The two front legs of a spraying drone lean outward, and a landing tries to spread them. A tie between them, one for each of 1,200 aircraft a year, must stop that.

- Measured from the middle of the tie, the legs' axes cross its line at ±137.8 mm. The legs are 22.2 mm round and stand at 80.4° to it.
- A two-part clamp at each end encloses leg and tie and will be made to suit the tie's section. An M4 bolt passes through clamp and tie at ±112.8 mm; the two bolts are parallel.
- The tie must not touch the legs.
- At a 2 g landing it is pulled with about 100 N.
- Mud, spray and washing reach it.

A straight pull of 100 N between two clamps asks for very little metal, so I take a plain 6061 tube, 19.05 × 1.2 mm. At the bolt holes 56 mm² is left, which gives 1.8 MPa. The bolt bears on two walls with 100 / (2 × 1.2 × 4) = 10 MPa.

The tube is sawn to 247.6 mm, so each end stops 14 mm short of the leg's axis. Because the leg leans, the nearest edge of the tube comes closer than its middle; about 1 mm is still left there.

Two 4.5 mm holes are drilled right through in a jig, which keeps them parallel. If they were twisted, the second clamp wouldn't line up with its leg. There is no bending, welding or end fitting. Anodising protects the metal.

The part in CadQuery (millimetres):

```python
"""Cross tube."""

import cadquery as cq

FRONT, REAR, LEFT, RIGHT = -1, 1, 1, -1  # the two ends and the two sides
SIDES = (LEFT, RIGHT)
CLEAR = {3: 3.4, 4: 4.5, 5: 5.5, 6: 6.6, 8: 9}
ROOT_Z = {FRONT: 372, REAR: 446}
BLOCK_H = 58
PLATE_T = 6.35
PLATE_TOP = {end: ROOT_Z[end] - BLOCK_H / 2 for end in (FRONT, REAR)}
PLATE_Z = {end: PLATE_TOP[end] - PLATE_T for end in (FRONT, REAR)}
LEG_D = 22.225
LEG_PATH = [(112, -237, PLATE_Z[FRONT]), (157, -329, 88), (171, -281, LEG_D / 2), (173, -144, LEG_D / 2), (160, -52, 110), (168, 107, 110), (183, 224, LEG_D / 2), (183, 447, LEG_D / 2), (142, 227, PLATE_Z[REAR])]
CROSS_D, CROSS_WALL, CROSS_Z, CROSS_GAP = 19.05, 1.2, 194, 14
TEE_BOLT = 25


def leg_path(side):
    return [cq.Vector(side * x, y, z) for x, y, z in LEG_PATH]


def tee(side):
    """Where the cross tube meets a front leg."""
    top, knee = leg_path(side)[:2]
    up = (top - knee).normalized()
    return knee + up * ((CROSS_Z - knee.z) / up.z)


CROSS_HALF = tee(LEFT).x

tube = (
    cq.Workplane("YZ")
    .circle(CROSS_D / 2)
    .circle(CROSS_D / 2 - CROSS_WALL)
    .extrude(CROSS_HALF - CROSS_GAP, both=True)
)
bolts = (
    cq.Workplane("XY")
    .pushPoints([(side * (CROSS_HALF - TEE_BOLT), 0) for side in SIDES])
    .circle(CLEAR[4] / 2)
    .extrude(CROSS_D, both=True)
)

result = tube.cut(bolts)
```
